- Joins the flat links of a toggle linkage inside a vacuum valve. One design serves six places: five joints and the linkage's stop.
- Every place has 4 mm steel eyes and a stack 7.2 mm thick. Datum: the stack's front face.
- Hardest place: a 3 mm link between two 2 mm lever plates, with 0.1 mm gaps. The link pushes with 767 N at 6 bar air.
- Tightest place: on the carriage, the gate passes 1.35 mm in front of the stack. Behind the stack is a pocket 10 mm wide and 2.25 mm deep.
- At the knee, two links turn by about 144° against each other on each stroke, for 40,000 cycles between services.
- Fitted from one side on a clean bench, and must not work loose.
- 1e-10 mbar, 200 °C bake, no grease.
- 2,400 a year.

Six places with the same stack can share one pin, which makes 2,400 alike for the lathe. Each has a head at one end and a groove for a standard E-ring at the other, so it goes in from one side and needs no press.

The pin is 3.96 mm in 4 mm eyes. At the worst joint each lever plate takes 384 N, and bending is 384 × 1.85 / 6.1 = about 116 MPa. Strength is therefore not the difficulty; wear without grease is. I use 17-4PH with a DLC coating, so a hard, slippery surface runs in the steel eyes.

The head is 5.5 mm across and 1 mm thick, which leaves 0.35 mm to the passing gate while the head lies on the stack. The groove starts 7.3 mm under the head. The E-ring is 0.6 mm thick and has 0.1 mm of play in the groove, so the end play is 0.1 + 0.1 = 0.2 mm. With all of it toward the gate, the head still clears by 0.15 mm. The groove is 0.7 mm wide and 3.2 mm in diameter. With 1 mm of pin beyond it, the end stays 0.45 mm inside the carriage's pocket.

The part in build123d (millimetres):

```python
"""Pivot pin."""

from functools import cache
from build123d import *

PLAY = 0.04  # running fits, off the shaft
FLOAT = 0.1  # between links that lie side by side, and from the stack to the groove
SMALL_PIN = 3
LINK_T = 2
PIN = 4
MID_LINK_T = 3
STACK = MID_LINK_T + 2 * (LINK_T + FLOAT)
PIN_HEAD_D, PIN_HEAD, PIN_TAIL = 5.5, 1, 1
CLIPS = {SMALL_PIN: (1.9, 4.5), PIN: (3.2, 7)}  # DIN 6799: groove and outside diameter
CLIP_GROOVE = {SMALL_PIN: 0.6, PIN: 0.7}
UP = (Align.CENTER, Align.CENTER, Align.MIN)


def half_section(points):
    """The face to revolve about z, from pairs of diameter and height."""
    with BuildSketch(Plane.XZ) as section:
        Polygon(*[(d / 2, z) for d, z in points], align=None)
    return section.sketch


def make_sleeve(outside, bore, length):
    with BuildPart() as sleeve:
        Cylinder(outside / 2, length, align=UP)
        Hole(bore / 2)
    return sleeve.part


PIVOT_GRIP = STACK + FLOAT


def pin_end(size, grip):
    tip = grip + CLIP_GROOVE[size] + PIN_TAIL
    return [(size - 0.5, tip), (size - PLAY, tip - 0.25)]


def clip_groove(size, grip):
    return Pos(Z=grip) * make_sleeve(size, CLIPS[size][0], CLIP_GROOVE[size])


PIVOT_PIN = pin_end(PIN, PIVOT_GRIP) + [(PIN - PLAY, 0), (PIN_HEAD_D, 0), (PIN_HEAD_D, -PIN_HEAD)]


@cache
def make_pivot_pin():
    with BuildPart() as pin:
        revolve(half_section([(0, -PIN_HEAD), (0, PIVOT_PIN[0][1])] + PIVOT_PIN))
        add(clip_groove(PIN, PIVOT_GRIP), mode=Mode.SUBTRACT)
    return pin.part


result = make_pivot_pin()
```
